A taping machine's twelve-head turret must turn 30 degrees for each turn of a drive shaft, and stand locked in between. This is the driven wheel on the turret spindle. Datum: spindle axis, and the wheel's underside when lowered (z = 0, up positive).

- Driver axis 70 mm away. Roller 10 mm in diameter at 18.12 mm radius, z 6 to 14. Locking segment 10.5 mm in radius, z -1 to 15.
- The wheel rises 5 mm before each step and sinks after it.
- Spindle 19.99 mm; key 6 mm wide, z 6 to 18, reaching 12.5 mm from the axis, 90 degrees from the line to the driver at rest.
- Above: bearing inner ring, 23.8 mm outside, face at z = 20. The outer ring, from 24.4 mm, must stay free.
- Below: 30 mm clamping disc, upper face at z = 4.
- Oil pan: 140 mm bore, floor at z = -3.
- Roller force in a jam: 140 N at mid-step, 520 N at 60 degrees of driver angle from it.
- Play at rest: at most ±0.05 mm at 110 mm radius.
- Removable with a puller. 150 rpm; 60 a year.

Twelve slots and twelve locking arcs alternate every 15 degrees round a 135.2 mm disc, 8 mm thick. Raised, the disc shares 7 mm of height with the roller. A 520 N jam then gives about 740 MPa of contact pressure, so the surface must be hard: 42CrMo4, turned, milled and nitrided, with the bore ground afterwards.

The slots are 10.04 mm wide and end 0.5 mm beyond the roller's deepest reach. The arcs are 10.52 mm in radius, 0.02 mm over the segment. At the nozzles that is 0.02 x 110/70, or about ±0.03 mm. Between arc and slot the fingers narrow to 2.6 mm at the rim, but the 520 N acts further in, where they are about 3.7 mm wide.

A 40 mm hub carries the keyway. Its last 4 mm narrows to 23.5 mm, to press on the inner ring alone. A 31 mm recess, 4 mm deep, takes the clamping disc. Four 6.6 mm holes serve the machining fixture and the puller.

The model, in OpenSCAD:

```openscad
// Geneva wheel.

$fn = 192;

HEADS = 12;
GENEVA_CENTRES = 70;
GENEVA_ROLLER = 10;
LOCK_R = 10.5;
GENEVA_PLAY = 0.04;
CRANK_R = GENEVA_CENTRES * sin(180 / HEADS);
GENEVA_R = GENEVA_CENTRES * cos(180 / HEADS);
GENEVA_Z = 660;
QUILL_Z = 680;
CLEARANCE = 6.6;  // M6

SPINDLE_D = 20;
SPINDLE_KEYWAY = [6, 12.8];  // width, reach from the axis
END_DISC_D = 30;
END_DISC_SEAT = 4;

thick = 8;
root = GENEVA_CENTRES - CRANK_R - GENEVA_ROLLER / 2 - 0.5;
height = QUILL_Z - GENEVA_Z;
eps = 0.01;

// Repeats the children around Z, at a radius.
module circle_of(count, radius, first = 0) {
    for (k = [0 : count - 1])
        rotate(first + 360 * k / count)
            translate([radius, 0])
                children();
}

// A slot along X, centred on the origin.
module slot(length, width) {
    hull()
        for (side = [-1, 1])
            translate([side * (length - width) / 2, 0])
                circle(d = width);
}

module body() {
    cylinder(r = GENEVA_R, h = thick);
    cylinder(d = 40, h = height - 4);
    cylinder(d = 23.5, h = height);
}

difference() {
    body();

    // Spindle bore and end disc seat
    translate([0, 0, -eps])
        cylinder(d = SPINDLE_D, h = height + 2 * eps);
    translate([0, 0, -eps])
        cylinder(d = END_DISC_D + 1, h = END_DISC_SEAT + eps);

    // Locking arcs, roller slots and screw holes
    translate([0, 0, -eps])
        linear_extrude(thick + 2 * eps) {
            circle_of(HEADS, GENEVA_CENTRES)
                circle(d = 2 * LOCK_R + GENEVA_PLAY);
            circle_of(HEADS, root + 15, 180 / HEADS)
                slot(30, GENEVA_ROLLER + GENEVA_PLAY);
            circle_of(4, 30)
                circle(d = CLEARANCE);
        }

    // Keyway
    translate([0, -SPINDLE_KEYWAY[0] / 2, -eps])
        cube([SPINDLE_KEYWAY[1], SPINDLE_KEYWAY[0], height + 2 * eps]);
}
```
